Three loose blades do the cutting on a robotic mower's disc, and each must fold away when it hits something hard.

- Pivot: a shoulder 6 mm across and 1.1 mm high, 64.5 mm from the disc's axis, between an 11 mm boss above and a 10 mm screw head below.
- The tips sweep a circle of 180 mm.
- Turned right back, the blade must vanish under the disc, which has 76 mm radius.
- 2,900 rpm; the disc changes its direction, and both ways must cut.
- Wet grass all season, grit and small stones. The owner replaces it.
- 180,000 a year for new machines, and spares besides.

A blade that gives way should be light, so it is a plain strip, 35 × 18 × 0.6 mm, of about 2.5 g. Type 420 stainless can be hardened, here to 52 HRC, and stands wet grass. At this number it is blanked with its eye in one stroke, then hardened and ground.

The eye sits 10 mm from one end. The other end reaches 25 mm beyond the pivot, and with half the width of 9 mm the corner sweeps √(89.5² + 9²) = 90 mm. Folded back, the short end's corner lies at √(74.5² + 9²) = 75 mm, inside the disc.

The hole is 6.3 mm for the 6 mm shoulder, and the thickness leaves 0.5 mm of height, so some grit does not stop the swing. The outward pull of 17 N makes under 3 MPa beside the eye. Both long edges are bevelled at 20°, for either direction.

The model, in build123d:

```python
"""Blade."""

import math
from build123d import *

SIDES = (-1, 1)  # left, right
CUT = Mode.SUBTRACT
BLADE = (35, 18, 0.6)
BLADE_EYE = 10
BLADE_HOLE = 6.3
BLADE_BEVEL = 20


def oblong(x0, x1, y0, y1, r=0):
    return [(x0, y0, r), (x1, y0, r), (x1, y1, r), (x0, y1, r)]


def inset(points, d, closed=True):
    """The outline moved by d to its left (inward if it runs counter-clockwise); corner radii follow."""
    out, n = [], len(points)
    for k, p in enumerate(points):
        here = Vector(*p[:2])
        a = (here - Vector(*points[k - 1][:2])).normalized() if closed or k else None
        b = (Vector(*points[(k + 1) % n][:2]) - here).normalized() if closed or k < n - 1 else a
        a = b if a is None else a
        q = here + Vector(-a.Y - b.Y, a.X + b.X) * (d / (1 + a.dot(b)))
        r = p[2] if len(p) > 2 else 0
        out.append((q.X, q.Y, max(r - math.copysign(1, a.cross(b).Z) * d, 0.3)) if r else (q.X, q.Y))
    return out


def plan(points, z=0, d=0, on=Plane.XY):
    """A polygon with rounded corners, d smaller all round, at the height z over a plane."""
    if sum(p[0] * q[1] - p[1] * q[0] for p, q in zip(points, points[1:] + points[:1])) < 0:
        points = points[::-1]
    points, corners = inset(points, d), []
    for k, p in enumerate(points):
        here = Vector(*p[:2], z)
        a, b = ((Vector(*q[:2], z) - here).normalized() for q in (points[k - 1], points[(k + 1) % len(points)]))
        r, half = p[2] if len(p) > 2 else 0, math.acos(max(a.dot(b), -1)) / 2
        run = r / math.tan(half)
        corners.append((here + a * run, here + (a + b).normalized() * (r / math.sin(half) - r), here + b * run) if r else (here,))
    edges = []
    for c, following in zip(corners, corners[1:] + corners[:1]):
        if len(c) == 3:
            edges.append(Edge.make_three_point_arc(*c))
        edges.append(Edge.make_line(c[-1], following[0]))
    return on * Face(Wire(edges))


def blade_outline():
    long, wide, _ = BLADE
    return oblong(-BLADE_EYE, long - BLADE_EYE, -wide / 2, wide / 2, 0.5)


_, wide, thick = BLADE
run = thick / math.tan(math.radians(BLADE_BEVEL))
with BuildPart() as blade:
    extrude(plan(blade_outline()), thick, dir=(0, 0, 1))
    Hole(BLADE_HOLE / 2)
    for s in SIDES:  # both edges cut, as the disc runs either way
        extrude(plan([(s * wide / 2, 0), (s * wide / 2, thick), (s * (wide / 2 - run), thick)], -20, on=Plane.YZ), 60, dir=(1, 0, 0), mode=CUT)

result = blade.part
```
